A coil in a balance's weighing cell needs a steady radial field. You design the cup that holds the magnet and returns its flux. Datum: the cup's foot, on its axis.

It sits in a frame pocket of 42.1 diameter, on two M3 threads at y ±17.75. The magnet is a disc, 20 x 5. A pole piece of 22 diameter adds 5 of height on top of it and must end level with the cup's mouth at z 13. There a cover lies on, held by M3 screws at x ±17.75 that reach 6.7 into the cup. The coil hangs round the pole piece from z 7.4 up, 27.8 across, and moves 0.2 up and down; leave at least 0.5 round it. We expect 0.26 T in the gap. Magnet and pole piece must sit centred. 3,000 a year.

The flux has to return through iron, so I turn the cup from free-cutting steel 11SMnPb30 and nickel plate it against rust. Turning also keeps bore and magnet seat on one axis.

The outside is 42 mm, to fit the pocket. A 29 mm bore leaves 0.6 mm round the coil and a wall of 6.5 mm, which has room for all four screws. Two 3.4 mm holes go through to the frame, and two M3 threads, 10 mm deep, take the cover. The floor is 3.5 mm thick. A recess in it, 20.1 mm across and 0.5 mm deep, centres the magnet and brings the pole piece level with the mouth. The gap's flux is about 0.1 mWb. Even if leakage doubles it, the 3 mm under the magnet's edge sees about 1.1 T, below saturation.

The part in OpenSCAD (millimetres):

```openscad
// Magnet pot.

$fn = 96;

M3_CLEAR = 3.4;
POT_D = 42;
POT_BORE = 29;
POT_H = 13;
POT_FLOOR = 3.5;
POT_SCREW_R = 17.75;
MAGNET_D = 20;
MAGNET_SEAT = 0.5;
COVER_HOLE_D = 3;
COVER_HOLE_DEPTH = 10;

eps = 0.01;

// Blind hole from the top face down
module top_hole(d, depth) {
    translate([0, 0, POT_H - depth])
        cylinder(d = d, h = depth + eps);
}

difference() {
    cylinder(d = POT_D, h = POT_H);

    top_hole(POT_BORE, POT_H - POT_FLOOR);
    top_hole(MAGNET_D + 0.1, POT_H - POT_FLOOR + MAGNET_SEAT);  // centres the magnet

    for (y = [-POT_SCREW_R, POT_SCREW_R])
        translate([0, y, 0])
            top_hole(M3_CLEAR, POT_H + eps);  // to the frame

    for (x = [-POT_SCREW_R, POT_SCREW_R])
        translate([x, 0, 0])
            top_hole(COVER_HOLE_D, COVER_HOLE_DEPTH);  // for the cover
}
```
